Close the centre of a chuck's face against chips and coolant, leaving a way through for 45 mm bar. The cover comes off whenever the chuck is set up.

Depths are from the chuck's face, radii from its axis:
- Recess: 83 mm diameter, 9 deep, then a 56 mm bore; three M5 threads on 69 mm, midway between the jaws.
- Three jaws, 35 mm wide. Their toothed parts begin at radius 42.5 open and 38.8 shut. Their lower inner ends, 9.3 deep, reach in to radius 32 open and 28.3 shut, and must always be covered.
- Behind: a moving shield, bored 56.5 mm, whose front edge is 21 deep when the jaws are open and 37 when shut.
- A nut's front face comes to 41 deep.
- Nothing may stand proud of the face.
- No working load; spins at up to 5,000 rpm. 2,400 a year.

Two leaks have to be shut: over the jaws' inner ends, and between the bore and the moving shield.

A flange 82.8 mm in diameter and 9 mm thick fills the recess. Three flats at 35.5 mm from the axis clear the jaws' toothed parts by 3.3 mm when shut, yet still cover the inner ends by 3.5 mm when open. A trough remains in front of each jaw and has to be flushed.

The sleeve is 55.8 mm outside and reaches 40 mm deep. That is 3 mm inside the shield at its farthest, and 1 mm short of the nut. Its 52 mm bore passes the bar and leaves a 1.9 mm wall, so it is finished in soft jaws. The mouth is chamfered to guide the bar.

Three counterbores, 5.5 mm deep, sink the M5 heads. With no load to carry, C45 hollow bar, turned, milled and blackened, is enough.

CAD program (OpenSCAD, mm):

```openscad
// Chip cover.

$fn = 192;

JAW_ANGLES = [0, 120, 240];
SECTOR_ANGLES = [60, 180, 300];
THROUGH_D = 52;
EDGE = 0.5;
SLEEVE_BORE = 56;
COVER_D = 83;
COVER_FLAT = 35.5;
COVER_PLAY = 0.2;
COVER_MOUTH = 1;
COVER_CIRCLE = 69;
COVER_CBORE = 10;
COVER_CBORE_DEPTH = 5.5;
COVER_T = 9;
COVER_L = 40;
COVER_HOLE = 5.5;
eps = 0.01;

module on_circle(d, angles, z = 0) {
    for (a = angles)
        rotate([0, 0, a]) translate([d / 2, 0, z]) children();
}

// flange and sleeve, with the bore's mouth and the chamfered sleeve end
module body() {
    flange_r = (COVER_D - COVER_PLAY) / 2;
    sleeve_r = (SLEEVE_BORE - COVER_PLAY) / 2;
    bore_r = THROUGH_D / 2;

    rotate_extrude()
        polygon([
            [bore_r + COVER_MOUTH, 0],
            [flange_r, 0],
            [flange_r, -COVER_T],
            [sleeve_r, -COVER_T],
            [sleeve_r, -COVER_L + EDGE],
            [sleeve_r - EDGE, -COVER_L],
            [bore_r + EDGE, -COVER_L],
            [bore_r, -COVER_L + EDGE],
            [bore_r, -COVER_MOUTH]
        ]);
}

module screw_hole() {
    translate([0, 0, -COVER_T - eps])
        cylinder(d = COVER_HOLE, h = COVER_T + 2 * eps);
    translate([0, 0, -COVER_CBORE_DEPTH])
        cylinder(d = COVER_CBORE, h = COVER_CBORE_DEPTH + eps);
    translate([0, 0, -EDGE])
        cylinder(r1 = COVER_CBORE / 2, r2 = COVER_CBORE / 2 + EDGE + eps, h = EDGE + eps);
}

difference() {
    body();
    on_circle(2 * COVER_FLAT, JAW_ANGLES)  // flats clear the master jaws
        translate([0, -COVER_D / 2, -COVER_T - eps])
            cube([COVER_D, COVER_D, COVER_T + 2 * eps]);
    on_circle(COVER_CIRCLE, SECTOR_ANGLES)
        screw_hole();
}
```
